- What it does: sets a charging inlet or a key switch back behind a robot's cabinet wall, so that passing door frames cannot strike it.
- Cabinet wall: painted steel, 2 mm thick, with a 74 x 74 mm window whose corners have a 6 mm radius. Its outer face is the datum.
- Device: it needs a 22.3 mm hole in a panel of about 3 mm, in the window's middle. An M22 nut holds it from behind. The front is up to 36 mm across and stands up to 20 mm off its panel.
- The device's front must lie at least 10 mm behind the datum.
- Hand force on plug or key: 100 N.
- Indoors, gypsum dust, summer heat in the cabinet.
- 200 pieces a year.

A 20 mm high device that must lie 10 mm deep puts the floor 30 mm behind the wall's outer face. The recess keeps the window's full 74 mm, so fingers have 19 mm beside a 36 mm inlet.

At 200 a year I print it in PA12, which needs no mould and no draft. Walls and floor are 3 mm, which suits the device's nut. The floor has one 22.3 mm hole.

A 2 mm rim reaches 10 mm past the window all round and is bonded to the wall's back. That gives about 3,300 mm² of joint, so 100 N loads it with only 0.03 MPa. An elastic adhesive lets the plastic grow more than the steel when the cabinet warms up. No screw heads show outside, and the rim closes the window against dust.

The part in build123d (millimetres):

```python
"""Socket cup."""

from build123d import *

SHEET = 2
CUP = 74
CUP_DEEP = 30
CUP_WALL = 3
BUTTON_HOLE = 22.3  # IEC 60947-5-1 panel hole
Z = Vector(0, 0, 1)
CUT = Mode.SUBTRACT
HANG = (Align.CENTER, Align.CENTER, Align.MAX)


def spots(points, way):
    """Places at these points, with z pointing out of the work along way."""
    return [Plane(tuple(p), z_dir=way).location for p in points]


def on_z(points, z, way=1):
    return spots([(x, y, z) for x, y in points], Z * way)


def block(x0, x1, y0, y1, z0, z1, r=0, mode=Mode.ADD):
    """A block between these faces, its upright edges rounded by r."""
    with BuildSketch(Plane.XY.offset(z0)) as plan:
        with Locations(((x0 + x1) / 2, (y0 + y1) / 2)):
            RectangleRounded(x1 - x0, y1 - y0, r) if r else Rectangle(x1 - x0, y1 - y0)
    extrude(plan.sketch, z1 - z0, mode=mode)


def holes(places, d, depth):
    with Locations(*places):
        Cylinder(d / 2, depth, align=HANG, mode=CUT)


w = CUP
h = CUP
bores = (0,)
bore = BUTTON_HOLE
deep = CUP_DEEP

with BuildPart() as cup:
    block(-w / 2 - 10, w / 2 + 10, -h / 2 - 10, h / 2 + 10, -SHEET - 2, -SHEET, 10)
    block(-w / 2 - CUP_WALL, w / 2 + CUP_WALL, -h / 2 - CUP_WALL, h / 2 + CUP_WALL, -deep - CUP_WALL, -SHEET, 6 + CUP_WALL)
    block(-w / 2, w / 2, -h / 2, h / 2, -deep, 0, 6, CUT)
    if bores:
        holes(on_z([(x, 0) for x in bores], -deep), bore, CUP_WALL)

result = cup.part
```
